- A finger lifts this part out of a pocket in a panel door, and it drives a spring bolt straight down.
- Datum: the axis of its 3 mm pivot pin, which lies level across the pocket.
- Pocket: 22 mm wide, from 43 mm below the axis to 10 above. Its rim is 5.5 mm in front of the axis, its floor 11 mm behind.
- Shut, the part lies level with the rim and leaves room below for a finger.
- Floor slot: 7 mm wide, from 9.8 mm below the axis to 6 above.
- Bolt: its front is 13.2 mm behind the axis. A lug 6 mm wide stands up through the slot, its upper face 1.6 mm above the axis. It must go down 6 mm at least and bottoms at 7.5.
- Spring on the bolt: 8 N, rising to 16 N.
- Two ribs at the pocket's top, 2.8 mm behind the axis, stop the lift.
- Locked, the bolt stands still under a 100 N tug. 6,000 a year.

The finger pulls outward and the bolt moves down, so the handle is a bell crank. Zinc die casting gives plate, cheeks and toe in one shot, strong enough for the locked tug. A slide cores the 3.2 mm pivot holes.

The toe sits 10.5 mm from the pivot and ends in a 2 mm radius, which passes the bolt's front with 0.7 mm to spare. It swings from 20 degrees above straight back to 20 below, so it moves 7.2 mm down and only 0.6 mm in depth. That is enough travel, and short of the bolt's end stop.

The plate is 21 x 34 mm and 2.5 mm thick. Its free end is 26 mm below the pivot, which leaves 17 mm of pocket for the finger. The spring's 16 N then needs about 6 N at the finger, before friction. The same ratio turns a 100 N tug into 263 N at the toe, so the toe grows from a 5 mm keel along the plate.

Two 2 mm cheeks end in feet on the pocket's floor, which hold the shut handle level.

The part in OpenSCAD (millimetres):

```openscad
// Latch handle, shut: y points up and z toward the user.
// The origin is not the pivot's axis, which lies at y = 30, z = -2.5.

$fn = 96;

FACE_W = 30;
FACE_T = 3;
EDGE_R = 0.8;
POCKET_R = 1;
HANDLE_W = 21;
HANDLE_Y = [4, 38];
WALL = 2;
FLOOR = -13.5;
DRAFT = 1;
PLAY = 0.2;
BODY_BACK = FLOOR - WALL;
PIVOT_Y = 30;
PIVOT_Z = -2.5;
PIVOT_D = 3;
LIFT = 40;
HANDLE_T = 2.5;
CHEEK_T = 2;
CHEEK_PITCH = 18;
CHEEK_EYE = 4;
FOOT_Y = [15, 19];
KEEL_T = 5;
KEEL_Y = 21;
KEEL_KNEE = -9;
TOE_ARM = 10.5;
TOE_R = 2;
HANDLE_BACK = FACE_T - HANDLE_T;
TOE_Y = PIVOT_Y + TOE_ARM * sin(LIFT / 2);
TOE_Z = PIVOT_Z - TOE_ARM * cos(LIFT / 2);
BOLT_DRAFT = 2;
eps = 0.01;

tail = [HANDLE_Y[1] - POCKET_R, HANDLE_BACK];
knee = [TOE_Y - TOE_R - (KEEL_KNEE - TOE_Z) * tan(BOLT_DRAFT), KEEL_KNEE];

// A rib under the plate, drafted from the plate's back down to end.
module drafted_rib(thickness, end) {
    top = HANDLE_BACK + eps;
    top_x = thickness / 2 + eps * tan(DRAFT);
    end_x = thickness / 2 - (HANDLE_BACK - end) * tan(DRAFT);
    translate([0, HANDLE_Y[1], 0])
        rotate([90, 0, 0])
            linear_extrude(HANDLE_Y[1] - HANDLE_Y[0])
                polygon([[-end_x, end], [end_x, end], [top_x, top], [-top_x, top]]);
}

// A side profile, drawn in y and z, across the handle's width.
module side_profile() {
    rotate([90, 0, 90])
        linear_extrude(HANDLE_W, center = true)
            children();
}

module pivot_bore(diameter, length = FACE_W) {
    translate([-length / 2, PIVOT_Y, PIVOT_Z])
        rotate([0, 90, 0])
            cylinder(d = diameter, h = length);
}

// One corner of the plate, with drafted side and rounded front edge.
module plate_corner() {
    arc_z = FACE_T - EDGE_R;
    arc_x = POCKET_R - (arc_z - HANDLE_BACK) * tan(DRAFT) - EDGE_R / cos(DRAFT);
    steps = 24;
    rotate_extrude()
        polygon(concat(
            [[0, HANDLE_BACK], [POCKET_R, HANDLE_BACK]],
            [for (i = [0 : steps])
                let (a = DRAFT + (90 - DRAFT) * i / steps)
                [arc_x + EDGE_R * cos(a), arc_z + EDGE_R * sin(a)]],
            [[0, FACE_T]]
        ));
}

module plate() {
    hull()
        for (x = [-1, 1] * (HANDLE_W / 2 - POCKET_R),
             y = [HANDLE_Y[0] + POCKET_R, HANDLE_Y[1] - POCKET_R])
            translate([x, y, 0])
                plate_corner();
}

module keel() {  // ends in the toe that drives the bolt
    intersection() {
        drafted_rib(KEEL_T, BODY_BACK);
        side_profile() {
            polygon([
                [KEEL_Y, HANDLE_BACK + eps], [KEEL_Y, HANDLE_BACK], knee,
                [TOE_Y - TOE_R, TOE_Z], [TOE_Y + TOE_R, TOE_Z],
                tail, tail + [0, eps]
            ]);
            translate([TOE_Y, TOE_Z])
                circle(TOE_R);
        }
    }
}

module cheeks() {
    intersection() {
        for (x = [-1, 1] * CHEEK_PITCH / 2)
            translate([x, 0, 0])
                drafted_rib(CHEEK_T, FLOOR);
        // their feet meet the floor when shut
        side_profile()
            polygon([
                [FOOT_Y[0] - WALL, HANDLE_BACK + eps], [FOOT_Y[0] - WALL, HANDLE_BACK],
                [FOOT_Y[0], FLOOR], [FOOT_Y[1], FLOOR],
                [PIVOT_Y + CHEEK_EYE, PIVOT_Z - CHEEK_EYE],
                tail, tail + [0, eps]
            ]);
    }
}

difference() {
    union() {
        cheeks();
        plate();
        keel();
    }
    pivot_bore(PIVOT_D + PLAY);
}
```
